- First stage of a gear motor: each turn moves a 16-tooth bronze wheel on by one tooth. At rest the wheel must not be able to drive it back.
- Wheel: right-hand teeth, axial pitch 2.207 mm, 20 degrees, pitch diameter 11.24 mm. Its axis crosses 9.67 mm from this part's axis, 10.7 mm in front of the bearing.
- Shaft: 4.005 mm for 5.3 mm in front of the bearing, then 3.97 mm for 11 mm to its tip. The joint carries torque and thrust.
- It seats against the inner ring of a ball bearing with a 4 mm bore, and must not touch the outer ring or shields.
- The housing is fitted over it through a 10.5 mm hole.
- About 5,850 rpm in grease; thrust 46 N, and 250 N in a short stall.
- 200,000 a year.

The centre distance leaves an 8.1 mm pitch diameter. With one start of module 0.7 the lead angle is 5 degrees, low enough to hold at rest with friction above 0.08.

The flanks slide at π x 8.1 x 5,850/60 = 2.5 m/s, so I turn the worm from 42CrMo4, nitride it and polish the thread against the bronze. The thread is cut 0.08 mm thin for backlash.

The threaded part is 11 mm long and 9.5 mm across, which passes the hole with 0.5 mm a side. Its ends are chamfered by 1 mm. Behind it a 6 mm hub runs 5.3 mm back to the bearing and touches only the inner ring.

The bore is honed to 3.98 mm. That makes it 0.025 mm tight under the hub and free under the thread, so the press fit doesn't swell the teeth.

The part in CadQuery (millimetres):

```python
"""Worm; z = 0 is its front end, level with the shaft's tip, and the hub meets the bearing at z = 16.3."""

from math import asin, cos, pi, radians, tan
import cadquery as cq

PRESSURE_ANGLE = 20
WORM_M = 0.7
WORM_PD = 8.1
WORM_L = 11
WORM_BORE, WORM_THINNING = 3.98, 0.08  # the bore is honed to its press fit, and the thread is thinned for backlash
ABUTMENT_D, WORM_CHAMFER = 6, 1  # the hub seats on the bearing's inner ring only
LEAD_ANGLE = asin(WORM_M / WORM_PD)  # 5 degrees: the worm holds a load at rest, but is no safety brake
LEAD = pi * WORM_M / cos(LEAD_ANGLE)
MOTOR_BEARING = (4, 13, 5)
MOTOR_L = 57
FRONT_RIM = 4.3
LIP = 1
TAIL_H = 2.3
TAIL_OUT = 0.7
ROTOR_SHAFT_L = 78
BEARING_S = FRONT_RIM - LIP - MOTOR_BEARING[2]  # the bearing's front face; BEARING_S and TIP_S are measured back from the motor's front face
TIP_S = MOTOR_L + TAIL_H + TAIL_OUT - ROTOR_SHAFT_L
WORM_HUB_L = BEARING_S - TIP_S - WORM_L

tip, root, slope = WORM_PD / 2 + WORM_M, WORM_PD / 2 - 1.25 * WORM_M, tan(radians(PRESSURE_ANGLE))
flank = [(r, LEAD / 4 + WORM_THINNING / 2 + (r - WORM_PD / 2) * slope) for r in (root, tip + 0.2)]
helix = cq.Workplane(obj=cq.Wire.makeHelix(LEAD, LEAD, WORM_PD / 2))
groove = (
    cq.Workplane("XZ")
    .polyline([(r, -z) for r, z in flank] + flank[::-1])
    .close()
    .sweep(helix, isFrenet=True)
)

hub = cq.Workplane("XY").circle(ABUTMENT_D / 2).extrude(WORM_L + WORM_HUB_L)
worm = (
    cq.Workplane("XY")
    .circle(tip)
    .extrude(WORM_L)
    .rotate((0, 0, 0), (0, 0, 1), 90)
    .edges("%CIRCLE")
    .chamfer(WORM_CHAMFER)
    .union(hub)
    .faces(">Z")
    .workplane(origin=(0, 0, 0))
    .hole(WORM_BORE)
)
for turn in range(-1, int(WORM_L / LEAD) + 2):
    worm = worm.cut(groove.translate((0, 0, turn * LEAD)), clean=False)

result = worm
```
